Guide rollers in a welded steel cage must be set against a mast without play. Four of the eight rollers can be set: the axle of each can shift 1 mm either way in slots in two 4 mm cage walls. This part holds an M6 screw that pushes one end of the axle toward the mast and then keeps it there; the machine has eight, so 480 a year. The datum is the wall's inner face and the axle's centre line. The axle's sleeve is up to 22 mm across within 9 mm of the wall and 16 mm beyond that. The roller begins 24.5 mm from the nearer wall. The wall itself ends 20.5 mm outward of the axle. In running a roller presses with up to 950 N, half on each end.

The screw must meet the sleeve where it is straight, so it stands 12 mm from the wall. The block is a small bracket on that wall: 20 × 20 mm, which stops 4.5 mm short of the roller. Its inner face goes 13 mm out from the axle, 2 mm clear of the sleeve's collar and still 1 mm clear with the axle fully out. At 6 mm thick it ends within the wall's edge.

With 475 N on the screw, bending at the weld is 475 × 12/120 mm³ = 48 MPa, low for S235. That counts on the whole 20 × 6 mm end being welded through, and square edges would leave no room for it: a 3 mm fillet on the inner face would reach to 10 mm from the axle, and the collar comes out to 12 mm; beyond the outer face only 1.5 mm of wall is left. So both 20 mm edges at the wall have a 2.5 mm bevel at 45°, filled with weld and dressed flush. The 1 mm land between them is too narrow to seat the block square on the wall, so the block is clamped against a square until both edges are tacked. The land is thin enough to melt through from both sides; even unmelted it would leave 20 × (6³ − 1³)/(6 × 6) = 119 of the 120 mm³. Six millimetres also gives the M6 thread one diameter, and a lock nut goes on top.

It is cut from 20 × 6 flat bar, so a saw makes the whole outline except the two bevels. The thread is tapped after welding, when heat can no longer pull it.

The model, in build123d:

```python
"""Jack block. x runs from the wall's inner face, and z outward from the block's inner face, 13 mm out from the axle's centre line; y = 0 is in line with the axle."""

from build123d import *

JACK_W = 20
JACK_T = 6
JACK_AT = 12
JACK_BEVEL = 2.5  # leaves a land of 1
CUT = Mode.SUBTRACT


def point(axis, along, u, v):
    """The point so far along an axis; u and v are the other two coordinates, in the order x, y, z."""
    return {"X": (along, u, v), "Y": (u, along, v), "Z": (u, v, along)}[axis]


def block(x0, x1, y0, y1, z0, z1, mode=Mode.ADD):
    with Locations(((x0 + x1) / 2, (y0 + y1) / 2, (z0 + z1) / 2)):
        Box(abs(x1 - x0), abs(y1 - y0), abs(z1 - z0), mode=mode)


def boss(axis, d, start, end, at=((0, 0),), mode=Mode.ADD):
    with Locations(*[point(axis, (start + end) / 2, u, v) for u, v in at]):
        Cylinder(d / 2, abs(end - start), rotation={"X": (0, 90, 0), "Y": (90, 0, 0), "Z": (0, 0, 0)}[axis], mode=mode)


def holes(axis, d, start, end, at=((0, 0),)):
    boss(axis, d, start, end, at, CUT)


with BuildPart() as part:
    block(0, JACK_W, -JACK_W / 2, JACK_W / 2, 0, JACK_T)
    chamfer(part.edges().filter_by(Axis.Y).group_by(Axis.X)[0], JACK_BEVEL)  # filled with weld and dressed flush, clear of the sleeve's collar
    holes("Z", 6, 0, JACK_T, [(JACK_AT, 0)])

result = part.part
```
